This deck closes the underside of a robot's 96 mm shoulder housing and holds its drive shafts. From the main axis: four M4 housing screws at 43.5 mm (50°, 130°, 230°, 310°); a central 35 × 47 × 7 bearing, its top level with the housing's end and free to float 0.5 mm down; underneath, two 6 × 19 × 6 countershaft bearings at 57 mm (±90°), whose belts pass up to 280 N on top of their pretension. Three 28 mm rods at 89 mm (0°, 120°, 240°) pass through, their 30 × 15 mm heads entering from above, while the deck tilts 1.5°. Below hang three posts with 9 × 3 mm spigots and M5 screws at (60, 0) and (−60, ±42), two M6 idler screws at 57 mm (±66°), two 6 mm stop pins at 41.5 mm (±31.8°) and an M3 switch screw at (−57, 0). Covers surround it as a triangle, 33.98 mm outside the rods' centres, with two M3 screws a side, 80 mm apart. 150 a year.

Belt centres and shaft alignment both depend on where the bores lie, so the deck is milled from 6061-T6 plate and its seats are bored.

The middle sets the thickness. A 1 mm recess centres the housing, a 7.5 mm seat holds the 7 mm bearing with its 0.5 mm of float, and a 1.5 mm lip with a 44 mm hole stays underneath: 10 mm in all.

The countershaft seats are 19.04 mm, which leaves room for retaining compound, so a shaft stays hanging when whatever is below comes off. A 6.6 mm hole behind each lets it be pushed out again.

The rod holes are 38 mm. A rod head is 33.5 mm across its corners, which leaves 2.2 mm all round for tilt. The outline follows the covers with a 0.1 mm gap, and the edge takes their six M3 threads. Spigot seats 3.2 mm deep line up the posts; the stop pins press into 5.98 mm holes.

CAD program (FreeCAD, mm):

```python
"""Bearing deck."""

import math
import FreeCAD as App
import Part
from FreeCAD import Vector

UNIT_ANGLES = (60, 180, 300)
ROD_CIRCLE_R = 89
COVER_CORNER = 35.5
COVER_T = 1.52
COVER_SCREW_Y = 40
DECK_CORNER = COVER_CORNER - COVER_T - 0.1
HOUSING_D = 96
HOUSING_Z0 = 404
HOUSING_SCREW_R = 43.5
HOUSING_FOOT_SCREWS = [(HOUSING_SCREW_R * math.cos(math.radians(a)), HOUSING_SCREW_R * math.sin(math.radians(a))) for a in (50, 130, 230, 310)]
DECK_T = 10
DECK_Z0 = 395
DECK_POSTS = [(60, 0), (-60, 42), (-60, -42)]
POST_SPIGOT = (9, 3)
COUNTER_R = 57
COUNTER_ANGLES = (90, -90)
COUNTERS = [(COUNTER_R * math.cos(math.radians(a)), COUNTER_R * math.sin(math.radians(a))) for a in COUNTER_ANGLES]
ROTATION_SEAT_Z = DECK_Z0 + 2
SLEEVE_FLOAT = 0.5
ROTATION_STOP = 193
STOP_D = 6
ROTATION_MARK_R = 33
DECK_STOP_R = 41.5
FINGER_W = 6
FINGER_LAG, DECK_STOP_LAG = (math.degrees(math.asin((FINGER_W + STOP_D) / 2 / r)) for r in (ROTATION_MARK_R, DECK_STOP_R))
DECK_STOP_ANGLE = ROTATION_STOP - 180 + FINGER_LAG + DECK_STOP_LAG
DECK_IDLER_R, DECK_IDLER_LAG = 57, 24  # its screw stands so many degrees from its countershaft
THREAD = {2.5: 0.45, 3: 0.5, 4: 0.7, 5: 0.8, 6: 1.0}
TAP_DRILL = {2.5: 2.05, 3: 2.5, 4: 3.3, 5: 4.2, 6: 5.0}
CLEAR = {2.5: 2.9, 3: 3.4, 4: 4.5, 5: 5.5, 6: 6.6}
BEARINGS = {"HK0608": (6, 10, 8), "688": (8, 16, 5), "626": (6, 19, 6), "708": (8, 22, 7), "71803": (17, 26, 5), "71804": (20, 32, 7), "6807": (35, 47, 7), "71812": (60, 78, 10)}
LEAD_IN = 0.4
STOP_SEAT = 5.98
GLUE_GAP = 0.04  # room for retaining compound round an outer ring
FLIP, OUTWARD = App.Rotation(Vector(1, 0, 0), 180), App.Rotation(Vector(0, 1, 0), 90)  # z turned down; z turned to +x


def polar(r, angle):
    return r * math.cos(math.radians(angle)), r * math.sin(math.radians(angle))


def ring_of(r, count, first=0):
    return [polar(r, first + 360 * k / count) for k in range(count)]


def from_above(points, z):
    return [App.Placement(Vector(x, y, z), App.Rotation()) for x, y in points]


def from_below(points, z):
    return [App.Placement(Vector(x, y, z), FLIP) for x, y in points]


def radial(r, angle, z, across=0):
    """A place on a wall, with z pointing outward."""
    turn = App.Placement(Vector(0, 0, 0), App.Rotation(Vector(0, 0, 1), angle))
    return turn * App.Placement(Vector(r, across, z), OUTWARD)


def cut_at(part, places, *holes):
    for place in places:
        for hole in holes:
            part = part.cut(hole.transformed(place.toMatrix()))
    return part


def plain_hole(d, depth, lead_in=0):
    hole = Part.makeCylinder(d / 2, depth - lead_in, Vector(0, 0, -depth))
    if lead_in:
        hole = hole.fuse(Part.makeCone(d / 2, d / 2 + lead_in, lead_in, Vector(0, 0, -lead_in)))
    return hole


def tapped_hole(size, depth):
    """Blind: the tap drill goes three pitches past the thread."""
    core, floor = TAP_DRILL[size], depth + 3 * THREAD[size]
    thread = Part.makeCylinder(size / 2, depth, Vector(0, 0, -depth))
    drill = Part.makeCylinder(core / 2, floor - depth, Vector(0, 0, -floor))
    tip = Part.makeCone(0, core / 2, 0.3 * core, Vector(0, 0, -floor - 0.3 * core))
    return thread.fuse(drill).fuse(tip)


def triangle(corner):
    """The deck's outline: round corners about the three rods."""
    points = [Vector(x, y, 0) for x, y in ring_of(ROD_CIRCLE_R, 3)]
    return Part.Face(Part.makePolygon(points + points[:1])).makeOffset2D(corner)


RODS = ring_of(ROD_CIRCLE_R, 3)
DECK_STOPS = [polar(DECK_STOP_R, s * DECK_STOP_ANGLE) for s in (1, -1)]
SWITCH_HOLE = 20
DECK_IDLERS = [polar(DECK_IDLER_R, a - s * DECK_IDLER_LAG) for a, s in zip(COUNTER_ANGLES, (1, -1))]


def cover_screws(corner, z):
    return [radial(ROD_CIRCLE_R / 2 + corner, a, z, s * COVER_SCREW_Y) for a in UNIT_ANGLES for s in (-1, 1)]


def deck(thickness, rod_hole):
    """The rods' holes leave room for the full tilt."""
    part = triangle(DECK_CORNER).extrude(Vector(0, 0, thickness))
    return cut_at(part, from_above(RODS, thickness), plain_hole(rod_hole, thickness))


def post_seats(part, places):
    """Seats for the posts' spigots, with through holes for their screws."""
    return cut_at(
        part,
        places,
        plain_hole(POST_SPIGOT[0], POST_SPIGOT[1] + 0.2, 0.3),
        plain_hole(CLEAR[5], DECK_T),
    )


ROTATION_SWITCH_X = -ROTATION_MARK_R - STOP_D / 2 - 1 - SWITCH_HOLE

plate = deck(DECK_T, 38)
plate = cut_at(plate, from_above([(0, 0)], DECK_T), plain_hole(HOUSING_D, DECK_Z0 + DECK_T - HOUSING_Z0))
plate = cut_at(
    plate,
    from_above([(0, 0)], HOUSING_Z0 - DECK_Z0),
    plain_hole(BEARINGS["6807"][1], HOUSING_Z0 - ROTATION_SEAT_Z + SLEEVE_FLOAT, LEAD_IN),
    plain_hole(44, DECK_T),
)
plate = cut_at(
    plate,
    from_below(COUNTERS, 0),
    plain_hole(BEARINGS["626"][1] + GLUE_GAP, BEARINGS["626"][2], LEAD_IN),
    plain_hole(15, BEARINGS["626"][2] + 1),
    plain_hole(CLEAR[6], DECK_T),  # to push the shaft out
)
plate = cut_at(plate, from_below(HOUSING_FOOT_SCREWS, 0), plain_hole(CLEAR[4], DECK_T))
plate = cut_at(plate, from_below(DECK_IDLERS, 0), plain_hole(6.2, DECK_T))
plate = cut_at(plate, from_below(DECK_STOPS, 0), plain_hole(STOP_SEAT, DECK_T))
plate = post_seats(plate, from_below(DECK_POSTS, 0))
plate = cut_at(plate, from_below([(ROTATION_SWITCH_X, 0)], 0), tapped_hole(3, 6.5))
plate = cut_at(plate, cover_screws(DECK_CORNER, DECK_T / 2), tapped_hole(3, 7.5))

result = plate.removeSplitter()
Part.show(result)
```
